Design the panel that closes the left end of a radiator cover and ties it to the wall. Measure heights from the floor and depths from the panel's front edge, which butts against a leg.

- Leg: cam bolts at 90, 410 and 730 mm, their cams 24 mm deep; 6 mm dowels at 154 and 666 mm, standing out 18 mm. All lie 9 mm from the cover's outer face. The cams are 15 x 13 mm, for 18 mm board; the bolt shanks are 7 mm.
- Shelf: underside at 825 mm, held by two angles, 2 mm thick, with 3 x 14 mm screws, 22 mm below it at depths 40 and 136 mm.
- Wall: at 174 mm, with square skirting up to 20 x 150 mm.
- Wall plate: 2 mm thick, 16 mm wide, against the rear edge; two 3.5 x 25 mm screws at 756 and 788 mm.

The plate may pull with 206 N. The outer face is on show and buyers finish it themselves. Dry, heated room; 5,000 yearly.

A board this wide is best made from edge-glued pine: sawn to size, pocketed and notched on a router, then bored in the edges. It takes any finish the buyer likes. At 18 mm thick it suits the cams and gives the 16 mm plate a full seat.

It is 825 mm high and 172 mm deep, which leaves exactly the plate's 2 mm to the wall. A notch 160 mm high and 20 mm deep clears the skirting by 2 mm in depth and at least 6 mm in height. Its 10 mm corner radius lets a router cutter round it.

The cam pockets open inwards and are 13.5 mm deep, so 4.5 mm remains under the outer face. The bolt bores are 8 mm for the 7 mm shanks, and the dowel holes 19 mm deep, 1 mm more than needed. The angle screws' pilots stop 5.5 mm short of the outer face. The plate's screws enter the long rear edge, across the grain, where they hold better than in end grain.

The part in CadQuery (millimetres):

```python
"""Left side, lying flat: x runs up from the floor, -y back from the front edge; inner face at z = 0."""

import cadquery as cq

DEPTH = 190
HEIGHT = 840
FRAME_T = 18  # this panel and the leg
SHELF_T = 15  # shelf
EDGE_R = 1
NOTCH_H, NOTCH_D, NOTCH_R = 160, 20, 10  # clears square skirting to 20 x 150
CAM_D = 15
CAM_POCKET = 13.5
CAM_SET = 24
BOLT_BORE = 8
SIDE_CAM_ZS = (90, 410, 730)
DOWEL_D, DOWEL_L, DOWEL_IN_LEG, DOWEL_ROOM = 6, 30, 12, 1
SIDE_DOWEL_ZS = (154, 666)
SCREW_L = 25
SCREW_PILOT = 2.3
SHORT_L = 14
SHORT_PILOT = 2.1
TIP_ROOM = 0.5  # a pilot runs on past its screw's tip
ANGLE_T = 2
ANGLE_HOLE = 22
ANGLE_YS = (40, 136)  # from the side's front edge
CLIP_T = 2
CLIP_HOLES = 32
CLIP_Z = 772
MID = FRAME_T / 2
LEG_L = HEIGHT - SHELF_T
SIDE_W = DEPTH - FRAME_T  # a solid side stands behind each outer leg
DOWEL_HOLE = DOWEL_L - DOWEL_IN_LEG + DOWEL_ROOM


def holes(plane, places, diameter, depth):
    """Round cutters, running along the plane's normal."""
    return cq.Workplane(plane).pushPoints(places).circle(diameter / 2).extrude(depth)


face = cq.Plane.named("XY")
front_edge = cq.Plane.named("XZ")
back_edge = cq.Plane.named("XZ", origin=(0, -SIDE_W, 0))

# Edge-glued panel, drawn as one board
panel = (
    cq.Workplane("XY")
    .box(LEG_L, SIDE_W, FRAME_T, centered=False)
    .translate((0, -SIDE_W, -FRAME_T))
    .edges("|X")
    .fillet(EDGE_R)
)
notch = (
    cq.Workplane("XY", origin=(0, -SIDE_W, 0))
    .rect(2 * NOTCH_H, 2 * NOTCH_D)
    .extrude(-FRAME_T)
    .edges("|Z")
    .fillet(NOTCH_R)
)
clip_places = [(CLIP_Z + s * CLIP_HOLES / 2, -MID) for s in (-1, 1)]

result = (
    panel.cut(notch)
    .cut(holes(face, [(z, -CAM_SET) for z in SIDE_CAM_ZS], CAM_D, -CAM_POCKET))
    .cut(holes(front_edge, [(z, -MID) for z in SIDE_CAM_ZS], BOLT_BORE, CAM_SET))
    .cut(holes(front_edge, [(z, -MID) for z in SIDE_DOWEL_ZS], DOWEL_D, DOWEL_HOLE))
    .cut(holes(back_edge, clip_places, SCREW_PILOT, -(SCREW_L - CLIP_T + TIP_ROOM)))
    .cut(
        holes(
            face,
            [(LEG_L - ANGLE_HOLE, -y) for y in ANGLE_YS],
            SHORT_PILOT,
            -(SHORT_L - ANGLE_T + TIP_ROOM),
        )
    )
)
```
